Two of these seal a motor's connection box, one below its plastic base plate and one above, so we need 10,000 a year. The box must meet IP65 against dust and wet wiping.

Take the box's centre as datum, x across, y to the rear. The outline is 38 x 55 mm. In its four corners stand metal feet, which fill everything beyond x = ±13.8 together with y below −21.8 or above 19.8, except that the corner of each foot nearest the box's centre is rounded to a 1.2 mm radius. The feet carry the screws' force and fix the gap for each gasket at 0.8 mm.

Inside the seal, two lead passages must stay free: one from x = −7 to 10.5 and y = −24 to −13, the other from x = −10.5 to 3.5 and y = 13 to 21. The base plate's edge lies 0.3 mm inside the outline. The motor's skin reaches about 85 °C here.

The gap is fixed by metal, so the thickness decides the squeeze: 1 mm sheet in a 0.8 mm gap is pressed by a fifth. NBR stands the warmth and is sold in that thickness. A flat ring with no holes can be cut with a steel-rule die, and one die serves both places.

The ring follows the 38 x 55 mm outline and steps in round the feet with 0.2 mm of clearance, so that no rubber gets caught under the metal. It is 3 mm wide all round. Between the feet that puts its inner edge at x = ±10.6, just outside the passages' 10.5 mm, so there is no room for a wider band.

All corners have a 1 mm radius, which a bent steel rule can follow and which keeps the rubber from tearing when it is picked up.

CAD program (CadQuery, mm):

```python
"""Gasket."""

import cadquery as cq

BOX_W = 38
BOX_L = 55
GASKET_T = 1
GASKET_WEB = 3
FOOT_X = 13.8
FOOT_FRONT = -21.8
FOOT_REAR = 19.8


def cross(half, length, neck, front, rear):
    """Corners of a rectangle with its four corners notched out, for the screws."""
    side = [(neck, -length), (neck, front), (half, front), (half, rear), (neck, rear), (neck, length)]
    return side + [(-x, y) for x, y in reversed(side)]


def between_feet(inset, clear, radius=1):
    """A plate that lies inset from the box's sides, and clear of the lid's feet."""
    corners = cross(BOX_W / 2 - inset, BOX_L / 2 - inset, FOOT_X - clear, FOOT_FRONT + clear, FOOT_REAR - clear)
    return cq.Workplane("XY").polyline(corners).close().extrude(GASKET_T).edges("|Z").fillet(radius)


outer = between_feet(0, 0.2)
inner = between_feet(GASKET_WEB, GASKET_WEB + 0.2)

result = outer.cut(inner)
```
